This shell closes the gear room of a micro servo and carries its output and mounting ears. 200,000 a year. X from the output axis, Z from the seam; mm.
- Shell below: 23 x 12.2, X -16.9 to 6.1, with a spigot of radius 5.55, 0.6 high, round the output. It runs on as a lip of the same height, 1.05 inside the outline, with a gap 3.6 wide at the screw from above. Crush ribs on both stand out 0.09.
- Output journal 4.6, Z 7.6 to 9.6, with up to 41 N sideways. The horn turns above Z 9.7.
- Gears on that axis: radius 4.89, up to Z 7.6. A lug on the last one (radius 3.1 to 4.7, 31.3 degrees wide, top Z 8.25, toward +X at neutral) must stop at 91 degrees each way.
- Gear pin 1.0 at X -6, end Z 8.8. Its gears: radius 4.82 to Z 3.65, then 1.87 to Z 7.6.
- 1 mm screws: two from below at (4.65, ±4.45), tips Z 3.7; one from above at (-15.6, 0), 16 long, tip Z -11.8.
- Frame: opening 23.5 x 12.5, underside at Z 1.9, 2 mm screws at 29 centres about X -5.4.

The bearing, the pin's seat and the stops must be true to each other, so one core forms them all in a moulded ABS shell, parted at the seam.

The journal runs in a plain bore of 4.68 mm, 1.75 long. After the lead-in, 41 N over 4.6 x 1.55 mm is 6 MPa, fine with grease. A round tower of radius 6.0 houses the last gear behind 1 mm walls, and a smaller lobe covers the pin, which enters a blind seat 1.25 mm deep, size for size.

Two ribs hang from the roof with their faces 106.7 degrees from neutral: 91 of travel plus half the lug.

The ears are 1.9 mm thick and 10 wide, with 2.1 mm holes. At the motor end the roof drops to a shoulder at Z 4.2, where the 16 mm screw has to seat for its tip to reach Z -11.8. The screws from below cut their thread in 0.8 mm pilots in the corners, outside the gears' sweep.

The model, in build123d:

```python
"""Top case. Z runs from the servo's floor here: the seam, the brief's Z 0, lies at 15.9."""

from math import cos, radians, sin, tan
from typing import NamedTuple
from build123d import *

CASE_LENGTH = 23.0
CASE_WIDTH = 12.2
CORNER_R = 0.8
EDGE_R = 0.35
WALL = 1.1
GEAR_WALL = 1.0  # beside the wheels and over them
DRAFT = 0.6
LEAD_END_X = CASE_WIDTH / 2
MOTOR_END_X = LEAD_END_X - CASE_LENGTH
CASE_X = LEAD_END_X - CASE_LENGTH / 2
STEP_Z = 3.6
UPPER_SEAM_Z = 15.9
SHOULDER_Z = 20.1
ROOF_Z = 21.6
TOWER_Z = 25.3
ROOF_RAMP_X = (-14.3, -11.6)
TOWER_R = 6.0
TOWER_EDGE_R = 0.5
LOBE_X = -6.7
LOBE_R = 3.2
LOBE_BLEND_R = 0.6
TOWER_FOOT_R = 0.2
EAR_SPAN = 33.0
EAR_WIDTH = 10.0
EAR_THICKNESS = 1.9
EAR_CORNER_R = 1.3
EAR_EDGE_R = 0.25
EAR_HOLE_PITCH = 29.0
EAR_HOLE_D = 2.1  # for 2 mm mounting screws
INSIDE_R = 0.3
LEAD_IN = 0.2  # chamfer at seats and spigots
SLOT_PLAY = 0.1  # at keys and over ends that bear on nothing
LAP_SKIN = 0.5  # outer half of a seam's lap
LIP_HEIGHT = 0.6
DECK_Z = UPPER_SEAM_Z - 0.9  # the gear deck, sunk inside its lip
CEILING_Z = TOWER_Z - GEAR_WALL
SCREW_INSET = 1.3
TOP_SCREW = (MOTOR_END_X + SCREW_INSET, 0)
BOTTOM_SCREWS = [(4.65, side * 4.45) for side in (1, -1)]
CASE_SCREW_LENGTH = 16.0
CASE_SCREW_HOLE_D = 1.15
CASE_PILOT_D = 0.8
SCREW_BOSS_WIDTH = 3.0
TIP_ROOM = 0.6  # under each screw's tip


class Stage(NamedTuple):
    module: float
    pinion: int
    wheel: int
    shift: float
    face: float
    addendum: float  # of the pinion, in modules
    balance: float = 0.0  # tooth thickness that the pinion gives to the wheel, in modules
    pressure_angle: float = 20
    swell: float = 0.0  # mm by which the wheel's teeth stand further in as moulded: room for PA6 to grow in damp air

    @property
    def centres(self):
        return self.module * (self.pinion + self.wheel) / 2

    @property
    def ratio(self):
        return self.wheel / self.pinion

    @property
    def pinion_tip_r(self):
        return self.module * (self.pinion / 2 + self.addendum + self.shift)

    @property
    def wheel_tip_r(self):
        return self.module * (self.wheel / 2 + 1 - self.shift)


STAGES = (
    Stage(0.2, 8, 38, 0.5, 0.8, 0.87, swell=0.025),
    Stage(0.25, 10, 38, 0.45, 1.0, 0.95, swell=0.04),
    Stage(0.3, 9, 31, 0.45, 1.9, 0.88, 0.04),
    Stage(0.4, 7, 23, 0.35, 3.6, 0.83, 0.05, 25),
)
PIN_X = -STAGES[3].centres
WHEEL_GAP = 0.35  # between one wheel and the next above it; 0.15 is left when both use their end play
END_PLAY = 0.05  # at each thrust face, 0.15 a stack
BORE_BREAK = 0.1
PIN_BOSS_HEIGHT = 0.1
GEAR_1_Z = DECK_Z + PIN_BOSS_HEIGHT + END_PLAY
GEAR_2_Z = GEAR_1_Z + STAGES[0].face + WHEEL_GAP
GEAR_3_Z = GEAR_2_Z + STAGES[1].face + WHEEL_GAP
OUTPUT_Z = GEAR_3_Z + STAGES[2].face + WHEEL_GAP
THRUST_Z = OUTPUT_Z + STAGES[3].face + END_PLAY  # the top case bears on both stacks here
PIN_D = 1.0
PIN_LENGTH = 10.5
PIN_Z = DECK_Z - 0.8  # the pin is trapped between blind seats in the deck and the top case, both size for size
PIN_BOSS_D = 2.4
JOURNAL_D = 4.6
JOURNAL_PLAY = 0.08  # on the diameter, by inserts that are ground to size after the first shots
BEARING_BOSS_D = 5.9
LUG_ANGLE = 2 * 360 / STAGES[3].wheel
STOP_RIB_ANGLE = 20
TRAVEL = 91  # each way from neutral
BASE = (Align.CENTER, Align.CENTER, Align.MIN)


def level(z):
    return Plane.XY.offset(z)


def polar(radius, angle):
    return radius * cos(radians(angle)), radius * sin(radians(angle))


def edges_at(builder, z):
    return builder.edges().filter_by(lambda e: abs(e.bounding_box().min.Z - z) < 1e-4 and abs(e.bounding_box().max.Z - z) < 1e-4)


def lead_in(x, y, z, d, size=LEAD_IN, down=False):
    """The cone that chamfers a bore's mouth at z; the bore runs up from there, or down."""
    way = -1 if down else 1
    return Solid.make_cone(d / 2 + size, d / 2 - size, 2 * size, Plane((x, y, z), z_dir=(0, 0, way)))


def case_outline(z):
    with BuildSketch(level(z)) as outline:
        with Locations((CASE_X, 0)):
            RectangleRounded(CASE_LENGTH, CASE_WIDTH, CORNER_R)
    return outline.sketch


def room_outline(z, inset):
    """The case's inside, round about the output so that the corners there take the screws."""
    half, end = CASE_WIDTH / 2 - inset, MOTOR_END_X + inset
    with BuildSketch(level(z)) as outline:
        with BuildLine():
            Polyline((0, half), (end, half), (end, -half), (0, -half))
            ThreePointArc((0, -half), (half, 0), (0, half))
        make_face()
        fillet(outline.vertices().group_by(Axis.X)[0], CORNER_R / 2)
    return outline.sketch


def sector(z, radii, start, end):
    angles = (start, (start + end) / 2, end)
    with BuildSketch(level(z)) as outline:
        with BuildLine():
            for radius in radii:
                ThreePointArc(*(polar(radius, a) for a in angles))
            for a in (start, end):
                Line(*(polar(radius, a) for radius in radii))
        make_face()
    return outline.sketch


def above_roof(drop):
    """What lies over the low shoulder and its ramp, lowered by drop."""
    low, high = ROOF_RAMP_X
    with BuildPart() as tool:
        with BuildSketch(Plane.XZ):
            Polygon((MOTOR_END_X - 1, SHOULDER_Z - drop), (low + drop / 4, SHOULDER_Z - drop), (high + drop / 4, ROOF_Z - drop), (high + drop / 4, TOWER_Z), (MOTOR_END_X - 1, TOWER_Z), align=None)
        extrude(amount=CASE_WIDTH, both=True)
    return tool.part


def top_shell():
    """The top case's outside: body with low shoulder, ears, tower and lobe."""
    with BuildPart() as tower:
        height = TOWER_Z - ROOF_Z + WALL
        for x, radius, turn in ((0, TOWER_R, 180), (LOBE_X, LOBE_R, 0)):
            with Locations((x, 0, ROOF_Z - WALL)):
                Cone(radius, radius - height * tan(radians(DRAFT)), height, rotation=(0, 0, turn), align=BASE)
        fillet(tower.edges().filter_by(lambda e: e.bounding_box().size.Z > WALL and abs(e.center().Y) > WALL), LOBE_BLEND_R)
        fillet(edges_at(tower, TOWER_Z), TOWER_EDGE_R)
    with BuildPart() as ears:
        with BuildSketch(level(UPPER_SEAM_Z)):
            with Locations((CASE_X, 0)):
                RectangleRounded(EAR_SPAN, EAR_WIDTH, EAR_CORNER_R)
        extrude(amount=EAR_THICKNESS, taper=DRAFT)
        fillet(edges_at(ears, UPPER_SEAM_Z + EAR_THICKNESS), EAR_EDGE_R)
    with BuildPart() as shell:
        extrude(case_outline(UPPER_SEAM_Z), ROOF_Z - UPPER_SEAM_Z, taper=DRAFT)
        add(above_roof(0), mode=Mode.SUBTRACT)
        fillet(shell.edges().filter_by(lambda e: e.bounding_box().min.Z > SHOULDER_Z - 0.01), EDGE_R)
        add(tower.part)
        fillet(shell.edges(Select.NEW).filter_by(lambda e: e.center().Z < ROOF_Z + 0.01), TOWER_FOOT_R)
        add(ears.part)
    return shell.part


def top_room():
    """The gear room, with the bosses and stop ribs that hang into it."""
    with BuildPart() as tower:
        with BuildSketch(level(ROOF_Z - 2 * WALL)):
            Circle(TOWER_R - GEAR_WALL)
        extrude(amount=CEILING_Z - ROOF_Z + 2 * WALL, taper=DRAFT)
        with BuildSketch(level(ROOF_Z - 2 * WALL)):
            with Locations((LOBE_X + LOBE_R / 2, 0)):
                SlotCenterToCenter(LOBE_R, 2 * (LOBE_R - WALL))
        extrude(amount=CEILING_Z - ROOF_Z + 2 * WALL, taper=DRAFT)
        fillet(edges_at(tower, CEILING_Z), INSIDE_R)
        with BuildSketch(level(THRUST_Z)):
            Circle(BEARING_BOSS_D / 2)
            with Locations((PIN_X, 0)):
                Circle(PIN_BOSS_D / 2)
        extrude(amount=WALL, mode=Mode.SUBTRACT)
        first = TRAVEL + LUG_ANGLE / 2
        for start in (first, -first - STOP_RIB_ANGLE):
            extrude(sector(THRUST_Z, (JOURNAL_D / 2, TOWER_R), start, start + STOP_RIB_ANGLE), WALL, dir=(0, 0, 1), mode=Mode.SUBTRACT)
    with BuildPart() as room:
        extrude(room_outline(UPPER_SEAM_Z, GEAR_WALL), ROOF_Z - WALL - UPPER_SEAM_Z, taper=DRAFT)
        add(above_roof(WALL), mode=Mode.SUBTRACT)
        fillet(room.edges().filter_by(lambda e: e.bounding_box().min.Z > SHOULDER_Z - WALL - 0.01), INSIDE_R)
        # rebate for the middle case's spigot
        with Locations((0, 0, UPPER_SEAM_Z)):
            Cylinder(CASE_WIDTH / 2 - LAP_SKIN, LIP_HEIGHT + SLOT_PLAY, align=BASE)
        with BuildSketch(level(UPPER_SEAM_Z)):
            with Locations((TOP_SCREW[0] - WALL, 0)):
                SlotCenterToCenter(2 * WALL, SCREW_BOSS_WIDTH)
        extrude(amount=SHOULDER_Z - UPPER_SEAM_Z, taper=-DRAFT, mode=Mode.SUBTRACT)
        add(tower.part)
    return room.part


with BuildPart() as case:
    add(top_shell())
    add(top_room(), mode=Mode.SUBTRACT)
    with Locations((CASE_X, 0, UPPER_SEAM_Z + EAR_THICKNESS)):
        with GridLocations(EAR_HOLE_PITCH, 0, 2, 1):
            Hole(EAR_HOLE_D / 2, EAR_THICKNESS)
    with Locations((*TOP_SCREW, SHOULDER_Z)):
        Hole(CASE_SCREW_HOLE_D / 2, SHOULDER_Z - UPPER_SEAM_Z)
    # plain bearing of the output
    with Locations((0, 0, TOWER_Z)):
        Hole((JOURNAL_D + JOURNAL_PLAY) / 2, TOWER_Z - THRUST_Z)
    add(lead_in(0, 0, THRUST_Z, JOURNAL_D + JOURNAL_PLAY), mode=Mode.SUBTRACT)
    # seat of the gear pin
    with Locations((PIN_X, 0, THRUST_Z)):
        Cylinder(PIN_D / 2, PIN_Z + PIN_LENGTH + SLOT_PLAY - THRUST_Z, align=BASE, mode=Mode.SUBTRACT)
    add(lead_in(PIN_X, 0, THRUST_Z, PIN_D, BORE_BREAK), mode=Mode.SUBTRACT)
    # pilot holes of the two lower screws
    for x, y in BOTTOM_SCREWS:
        with Locations((x, y, UPPER_SEAM_Z)):
            Cylinder(CASE_PILOT_D / 2, STEP_Z + CASE_SCREW_LENGTH + TIP_ROOM - UPPER_SEAM_Z, align=BASE, mode=Mode.SUBTRACT)
        add(lead_in(x, y, UPPER_SEAM_Z, CASE_PILOT_D), mode=Mode.SUBTRACT)

result = case.part
```
